In a robot's wheel gearbox this shaft joins the worm wheel to the road wheel. Measured outward from the gearbox's middle, two 6004 ball bearings (bore 20) have their inner rings at -24 to -12 and 12 to 24 mm. The worm wheel, bore 22, sits from -12 to 10 mm on a 6 × 6 × 20 key. A spacer sleeve fills 24 to 38 mm. The road wheel's hub, bore 18, reaches from 38 to 66 mm with a 6 × 6 × 25 key, and an M8 screw with a washer clamps it from outside. The tyre's middle is at 60 mm and carries up to 710 N. Peak torque is 25 N m. The gearbox is greased and sealed; 120 shafts a year.

The tyre overhangs the outer bearing's middle by 42 mm, so bending leads: 710 × 42 = 30 N m, or 38 MPa on 20 mm. Torque adds 22 MPa on the 18 mm end. C45 carries both without hardening, and it is turned from bar.

The diameters step down from a 26 mm collar at 10 to 12 mm. Worm wheel and inner bearing go on from one side; outer bearing, spacer and hub from the other. The shaft ends at 65.5 mm, half a millimetre inside the hub, so the M8 screw clamps hub, spacer and bearing ring against the collar and not the washer against the shaft.

Both bearing seats are ground to 20.01 mm for a light press fit; beyond the outer one the shaft is slightly smaller, so the spacer slides. The keyseats are 3.5 mm deep. At peak torque the worm wheel's key, the shorter one, presses on the shaft with about 46 MPa.

CAD program (CadQuery, mm):

```python
"""Output shaft."""

import cadquery as cq

RIM_Z = (38, 83)
SPACER_Z = (24, 33)
KEYWAYS = ((-1, 20, 11), (52, 25, 9))  # middle, length, shaft radius; DIN 6885 keys 6 x 6
UP = (0, 0, 1)
RIGHT = (0, 1, 0)
PITCH = {3: 0.5, 4: 0.7, 5: 0.8, 6: 1, 8: 1.25}


def blind_thread(body, z, d, depth):
    """A threaded hole on the axis, down from z, with its deeper core hole."""
    top = cq.Workplane("XY", origin=(0, 0, z))
    thread = top.circle(d / 2).extrude(-depth)
    core = top.circle((d - PITCH[d]) / 2).extrude(-(depth + 3 * PITCH[d]))
    return body.cut(thread).cut(core)


OUTPUT_SHAFT = [(0, -24), (9.5, -24), (10.005, -23.5), (10.005, -12), (10.7, -12), (10.99, -11.7), (10.99, 10), (13, 10), (13, 12), (10.005, 12), (10.005, SPACER_Z[0]), (9.99, SPACER_Z[0] + 1),
                (9.99, RIM_Z[0] - 1.3), (9.7, RIM_Z[0] - 1), (8.985, RIM_Z[0] - 1), (8.985, 65), (8.5, 65.5), (0, 65.5)]

shaft = cq.Workplane("XZ").polyline(OUTPUT_SHAFT).close().revolve(360, (0, 0, 0), (0, 1, 0))

for z, length, r in KEYWAYS:
    floor = cq.Plane(origin=(0, r - 3.5, z), xDir=UP, normal=RIGHT)
    shaft = shaft.cut(cq.Workplane(floor).slot2D(length, 6).extrude(6))

result = blind_thread(shaft, 65.5, 8, 17)
```
